Please design the lid of a drone's body. It keeps rain jets and dust off the electronics, to IP56, and comes off for service. Heights count from the plane of the arm axes, positions from the centre.

The lower shell is an octagon with its ends at y = ±130, its sides at x = ±120 and its corner faces 138.6 mm out on the diagonals. Its rim lies 0.5 mm below the arm plane. A 1.5 mm foam gasket on that rim must end up 1 mm thick. Four rubber boots, 42 mm in diameter in their grooves, sit half in each shell where the arms leave.

M3 screws come up from below at (±114.5, 0) and (±58, ±119). Inside, a frame plate 23.5 mm high reaches y = ±99, or ±109 beyond x = ±58; its screw heads, near the arms, add 1.7 mm. At the sides it reaches x = ±110, with a notch of 6.5 mm radius about each side screw to let a boss pass. Satellite receivers among the contents must see the sky through the lid. Make 200 a year.

The receivers rule out a metal lid, and the sealed rim wants a stiff, repeatable shape. PC-ABS, moulded with a 2 mm wall, gives both. The tool parts at the rim and needs no slides, because the core forms the bosses and the half-round arm notches. That matters when only 200 shots a year repay it.

The walls lean inward by 18 degrees at the ends, 6 at the sides and 2 at the corners, so they release freely. The top is a dome of 900 mm radius with a shallow channel along it. It is lowest near the ends, where the inside still clears the frame plate by about 1.5 mm.

Six 9 mm bosses take melted-in M3 inserts, 5 mm long, in holes that run straight for 7 mm and then taper on up to the roof. Round each hole a 7 mm stop reaches down to the arm plane and meets its partner on the lower shell. The stops fix the seam at 1 mm, so the gasket is squeezed by a third however hard the screws are turned.

The screws are self-sealing M3 socket screws, with an O-ring in a groove under the head. All six stand inside the gasket, and their holes are open from below, so a jet would pass a plain screw and get in between the stops, and the lid would miss IP56. The ring closes each hole where the head seats in the lower shell. The wells there are 6 mm wide at the seat, so the heads may be no wider than a plain screw's 5.5 mm. At service, a damaged ring means a new screw of the same kind, never a plain one.

The part in build123d (millimetres):

```python
"""Top cover."""

import functools
import math
from build123d import *

ARM_Z = 355  # the plane of all arm axes
INSERT_D, INSERT_L = 4, 5
SEAT_DRAFT = 0.6
BODY_PLAN, BODY_CORNER, SHELL_WALL = ((66, 130), (120, 76)), 9, 2
LEAN = {"end": 18, "side": 6, "corner": 2}
CROWN_R, CROWN_Y, CROWN_Z, COVER_EDGE = 900, 18, 394.5, 3.5
CHANNEL_W, CHANNEL_Y, CHANNEL_Z, CHANNEL_SLOPE = 104, -5, 388, 35
SEAM = 1
GATE_Y, GATE_LAND = 20, (14, 1.5)
COVER_SCREWS = [(114.5, 0), (-114.5, 0), *[(x, y) for x in (-58, 58) for y in (-119, 119)]]  # inside the gasket, so each has an O-ring under its head
COVER_BOSS_D = 9
COVER_STOP_D = 7
BOSS_REACH = 55
BOOT_D = 42
CORNER_R = sum(BODY_PLAN[0]) / math.sqrt(2)  # centre to the faces that the arms leave by
UP = (Align.CENTER, Align.CENTER, Align.MIN)
CUT = Mode.SUBTRACT


def tan(degrees):
    return math.tan(math.radians(degrees))


def polar(r, degrees):
    return r * math.cos(math.radians(degrees)), r * math.sin(math.radians(degrees))


def bore(d, start, end):
    """A cylinder between two points."""
    way = Vector(end) - Vector(start)
    return Solid.make_cylinder(d / 2, way.length, Plane(start, z_dir=way))


def arm_holes(d):
    return [bore(d, (*polar(CORNER_R - 12, 45 + 90 * k), ARM_Z), (*polar(CORNER_R + 12, 45 + 90 * k), ARM_Z)) for k in range(4)]


@functools.cache
def cover_body(inset=0.0):
    """The cover as a solid, or with an inset the room in it: leaning walls, a domed top, and the channel between the shoulders."""
    rim = ARM_Z + SEAM / 2
    walls = [(BODY_PLAN[1][0], 0, "side"), (BODY_PLAN[1][0], 180, "side"), (BODY_PLAN[0][1], 90, "end"), (BODY_PLAN[0][1], 270, "end"),
             *[(CORNER_R, 45 + 90 * k, "corner") for k in range(4)]]
    with BuildPart() as body:
        with Locations((0, 0, rim)):
            Box(300, 300, 60, align=UP)
        for distance, angle, kind in walls:
            split(bisect_by=Plane((*polar(distance - inset, angle), rim), z_dir=(*polar(1, angle), tan(LEAN[kind]))), keep=Keep.BOTTOM)
        fillet(body.edges().filter_by(lambda e: e.bounding_box().size.Z > 30), BODY_CORNER - inset)
        with Locations((0, CROWN_Y, CROWN_Z - CROWN_R)):
            Sphere(CROWN_R - inset, rotation=(0, 90, 0), mode=Mode.INTERSECT)
        fillet(body.faces().filter_by(GeomType.SPHERE)[0].edges(), COVER_EDGE - inset)
        r, half = CROWN_R - inset, CHANNEL_W / 2 + inset * tan(CHANNEL_SLOPE / 2)
        flare = 20 / tan(CHANNEL_SLOPE)
        with BuildSketch(Plane.XZ.offset(-CHANNEL_Y).shift_origin((0, CHANNEL_Y, CHANNEL_Z - CROWN_R))) as channel:
            Polygon((-half, r), (half, r), (half + flare, r + 20), (-half - flare, r + 20), align=None)
            fillet(channel.vertices().group_by(Axis.Y)[0], 10 + inset)
        axle = Axis((0, CHANNEL_Y, CHANNEL_Z - CROWN_R), (1, 0, 0))
        revolve(channel.sketch.rotate(axle, -12), axle, 24, mode=CUT)
    return body.part


def drafted(d, at, length, grows=True):
    """A boss or well that runs up (down, if the length is negative) from a point, with draft."""
    change = abs(length) * tan(SEAT_DRAFT) * (1 if grows else -1)
    return Solid.make_cone(d / 2, d / 2 + change, abs(length), Plane(at, z_dir=(0, 0, length)))


rim, seat = ARM_Z + SEAM / 2, ARM_Z + INSERT_L + 2
with BuildPart() as room:
    add(cover_body(SHELL_WALL))
    add([drafted(COVER_BOSS_D, (x, y, rim), BOSS_REACH) - drafted(INSERT_D, (x, y, seat), BOSS_REACH, grows=False) for x, y in COVER_SCREWS], mode=CUT)
with BuildPart() as cover:
    add(cover_body())
    with Locations((BODY_PLAN[1][0], GATE_Y, rim)):  # an upright land, where the gate is trimmed
        Box(SHELL_WALL / 2, *GATE_LAND, align=(Align.MAX, Align.CENTER, Align.MIN))
    add(room.part, mode=CUT)
    with Locations(*[(x, y, ARM_Z) for x, y in COVER_SCREWS]):
        Cylinder(COVER_STOP_D / 2, SEAM, align=UP)  # stops that set the gasket's squeeze
        Cylinder(INSERT_D / 2, seat - ARM_Z, align=UP, mode=CUT)
    add(arm_holes(BOOT_D), mode=CUT)

result = cover.part
```
